- Holds the video antenna's socket at a drone's tail and anchors the battery leads against a pull on their plug.
- Datum: midway between two 6 mm pillars at y = ±17.5 mm, on top of the part below; x runs aft. The pillars are 6 mm thick only over their top 5 mm, and narrow to a 5 mm waist below.
- The top plate's underside is at z = 21.5 mm and ends at x = 9.5 mm.
- SMA socket: face centre at (22.5, 0, 24.5), leaning 20° aft; 6.35 mm thread, with an 8 mm hexagon, 2 mm high, behind a 2.5 mm wall. It is tightened by hand tools.
- Its thin cable comes from the front.
- Two 4.5 mm battery leads pass over x = -7.5, y = -3, at z = 19.5 mm, and rise aft through the plate's notch. A cable tie there may pull with 80 N.
- Outdoors, dry. 500 a year.

A hollow body with a leaning seat and a cable way would need a mould with several slides. At 500 a year I print it in PA12 powder, which needs no supports inside.

It slides over the pillars with 6.3 mm bores and fills the 21.5 mm under the top plate, so the plate shuts it in without screws. Printed bores can come out some 0.2 mm small: drawn at 6.1 mm they could be too tight for the pillars, but at 6.3 mm they still leave 0.1 mm, without reaming. Behind the plate it rises to the socket's seat. The wall there is 2.5 mm, with a 6.7 mm hole and an 8.3 mm hexagonal pocket behind it, which takes the tightening torque. The pocket can come out 0.2 mm small too, and can't be reamed: at 8.1 mm it could be too tight for the 8 mm hexagon, while 8.3 mm lets it in and still stops its 9.2 mm corners from turning. There are no screw holes for a flanged socket, as the brief's socket needs none.

The inside is a 19 mm wide channel, open to the front for the cable and above for the battery leads. A bar 6 × 3 mm crosses it, with a tongue 8 mm wide reaching 4 mm forward for the tie. With its ends built in, 80 N at y = -3 mm, 6.5 mm from the nearer end, bends it there with about 80 × 6.5 × 12.5² / 19² / 9 = 25 MPa. The tie pulls 4.5 mm ahead of the bar's middle, which adds about 18 MPa of shear by twisting, as the nearer end takes two thirds of the torque. Together that is like 40 MPa of tension, over four fifths of the 48 MPa that PA12 bears: it holds, with little to spare.

CAD program (build123d, mm):

```python
"""Antenna holder. The brief's datum lies at (183.5, 0, 24.5) here; the axes run the same way."""

import math
from build123d import *

FOOT_H = 11
BAY_H = 35  # between bottom plate and top plate
DECK = FOOT_H  # top of the bottom plate, underside of the arms
ROOF = DECK + BAY_H
INSIDE_R = 1.2  # an outline's corner radius where none is given
TAIL_POST = (183.5, 17.5)
LEAD_TIE = (176, -3, 44)
ANCHOR_TOP, ANCHOR_T, ANCHOR_W, ANCHOR_BAR, ANCHOR_REACH = 41, 3, 8, 6, 4  # the tongue that takes a pull on the plug
HOLDER_SPLIT, HOLDER_FRONT, HOLDER_HALF, HOLDER_ROOM, HOLDER_WALL, SLEEVE_BORE = 24.5, 177.5, 22, 10.5, 2.5, 6.3  # the bore can print 0.2 small
HOLDER_BEND, HOLDER_BACK, HOLDER_BACK_HALF, HOLDER_RAKE, HOLDER_ROOF_FROM, HOLDER_CREST = 192, 211.5, 12, 4.5, 194, 199.5
HOLDER_SEAM, SEAM_W = 181, 1.2  # the crease down each flank, behind the rounded front corner
SMA_AT = (206, 0, 49)
ANTENNA_LEAN = 20
SMA_HOLE = 6.7
SMA_AF = 8
SMA_HEX_H, SMA_PLAY, SMA_COLLAR = 2, 0.3, 13  # the socket's hexagon lies in a pocket, which takes the antenna's torque and can print 0.2 small
HANGING = (Align.CENTER, Align.CENTER, Align.MAX)


def both(*spots):
    """Each spot on the left and on the right."""
    return [(x, side * y) for x, y in spots for side in (-1, 1)]


def outline(corners, radius=INSIDE_R):
    """A polygon with rounded corners: (x, y), or (x, y, radius)."""
    if sum(a[0] * b[1] - a[1] * b[0] for a, b in zip(corners, corners[1:] + corners[:1])) < 0:
        corners = corners[::-1]
    arcs = []
    for before, corner, after in zip(corners[-1:] + corners, corners, corners[1:] + corners[:1]):
        tip, r = Vector(*corner[:2]), corner[2] if corner[2:] else radius
        back, on = ((Vector(*other[:2]) - tip).normalized() for other in (before, after))
        half = math.radians(back.get_angle(on)) / 2
        arcs.append((tip + back * (r / math.tan(half)), tip + (back + on).normalized() * (r / math.sin(half) - r), tip + on * (r / math.tan(half))))
    edges = [edge for arc, following in zip(arcs, arcs[1:] + arcs[:1]) for edge in (Edge.make_three_point_arc(*arc), Edge.make_line(arc[2], following[0]))]
    with BuildSketch() as sketch:
        make_face(edges)
    return sketch.sketch


def flipped(corners):
    return [(x, -y, *rest) for x, y, *rest in reversed(corners)]


def whole(half):
    return outline(half + flipped(half))


def hexagon(flats):
    with BuildSketch() as sketch:
        RegularPolygon(flats / 2, 6, major_radius=False, rotation=30)
    return sketch.sketch


def drill(spots, diameter):
    """Through holes along z, as a sketch."""
    with BuildSketch() as holes:
        with Locations(*spots):
            Circle(diameter / 2)
    return holes.sketch


SMA = Pos(SMA_AT) * Rot(0, ANTENNA_LEAN, 0)


def holder_plan(bend, back, back_half):
    return whole([(HOLDER_FRONT, HOLDER_HALF, 3), (bend, HOLDER_HALF, 2), (back, back_half, 1.5)]) - drill(both((HOLDER_SEAM, HOLDER_HALF)), SEAM_W)


slope = math.tan(math.radians(ANTENNA_LEAN))
seat = lambda x: SMA_AT[2] - (x - SMA_AT[0]) * slope
under = lambda x: seat(x) - HOLDER_WALL / math.cos(math.radians(ANTENNA_LEAN))
with BuildPart() as holder:
    with BuildSketch(Plane.XZ):  # it rises behind the top plate to the socket's seat
        Polygon((HOLDER_FRONT, HOLDER_SPLIT), (HOLDER_BACK - HOLDER_RAKE, HOLDER_SPLIT), (HOLDER_BACK, seat(HOLDER_BACK)), (HOLDER_CREST, seat(HOLDER_CREST)),
                (HOLDER_ROOF_FROM, ROOF), (HOLDER_FRONT, ROOF), align=None)
    extrude(amount=HOLDER_HALF, both=True)
    extrude(holder_plan(HOLDER_BEND, HOLDER_BACK, HOLDER_BACK_HALF), 2 * ROOF, mode=Mode.INTERSECT)
    for side in (-1, 1):  # shoulders
        split(bisect_by=Plane((0, side * HOLDER_HALF, ROOF), z_dir=(0, side * slope, 1)), keep=Keep.BOTTOM)
    with BuildSketch(Plane.XZ):  # for the socket and its lead, open to the front, and open above for the battery leads
        Polygon((HOLDER_FRONT - 1, HOLDER_SPLIT), (HOLDER_BACK - HOLDER_RAKE - 2, HOLDER_SPLIT), (HOLDER_BACK - 2, under(HOLDER_BACK - 2)), (HOLDER_CREST, under(HOLDER_CREST)),
                (HOLDER_ROOF_FROM, ROOF - HOLDER_WALL), (HOLDER_ROOF_FROM, ROOF + 1), (HOLDER_FRONT - 1, ROOF + 1), align=None)
    extrude(amount=HOLDER_ROOM - 1, both=True, mode=Mode.SUBTRACT)
    with Locations((HOLDER_FRONT + ANCHOR_BAR / 2, 0, ANCHOR_TOP)):
        Box(ANCHOR_BAR, 2 * HOLDER_ROOM, ANCHOR_T, align=HANGING)
    with Locations((HOLDER_FRONT - ANCHOR_REACH / 2, LEAD_TIE[1], ANCHOR_TOP)):
        Box(ANCHOR_REACH, ANCHOR_W, ANCHOR_T, align=HANGING)
    with Locations(SMA * Pos(-1, 0, -1)):
        Box(SMA_COLLAR, 2 * HOLDER_ROOM - 1, HOLDER_WALL + SMA_HEX_H - 1, align=HANGING)
    extrude(SMA * Pos(0, 0, -HOLDER_WALL) * hexagon(SMA_AF + SMA_PLAY), -SMA_HEX_H - 4, mode=Mode.SUBTRACT)
    with Locations(SMA):
        Cylinder(SMA_HOLE / 2, HOLDER_WALL, align=HANGING, mode=Mode.SUBTRACT)
    extrude(drill(both(TAIL_POST), SLEEVE_BORE), ROOF, mode=Mode.SUBTRACT)

result = holder.part
```
